Each link pivot of a robot has a pin with two taper bearings on its end. Something must hold the bearings' inner rings on the pin, under a closed cap.

- The pin's end is 25 mm in diameter, with an M8 thread in its centre. It stops 0.2 mm short of the outer inner ring's face.
- That face runs from 25 to 32 mm diameter. The cage and outer ring beyond it must stay free.
- The cap leaves a space of 44 mm diameter and 6.7 mm height above the face.
- The screw is a countersunk M8 with an 18 mm head, tightened to 5 kN.
- The pivot is greased and swings slowly.
- A robot has four such pivots: 800 pieces a year.

With only 6.7 mm under the cap, a normal screw head on a washer will not fit. The washer takes the head into itself: it is 5 mm thick with a 90 degree countersink opening to 18 mm, which leaves 1.7 mm of air below the cap.

Its outside diameter is 31 mm, so it bears on the inner ring between 25 and 31 mm and stays clear of the cage. That contact has about 264 mm², so 5 kN presses with 19 MPa. Since the pin ends 0.2 mm low, all the force goes into the bearing rings.

It is a plain round piece, turned from C45 bar, countersunk and parted off in one chucking. The parted side is then faced, because a burr there would tilt the washer on the ring.

CAD program (CadQuery, mm):

```python
"""Pin washer."""

import cadquery as cq

CLEARANCE = {3: 3.4, 4: 4.5, 5: 5.5, 6: 6.6, 8: 9, 10: 11, 12: 13.5, 16: 17.5}

PIN_WASHER_D, PIN_WASHER = 31, 5
COUNTERSINK = 18  # ISO 10642 M8

washer = (
    cq.Workplane("XY")
    .circle(PIN_WASHER_D / 2)
    .extrude(PIN_WASHER)
    .faces(">Z")
    .workplane()
    .cskHole(CLEARANCE[8], COUNTERSINK, 90)
)

result = washer
```
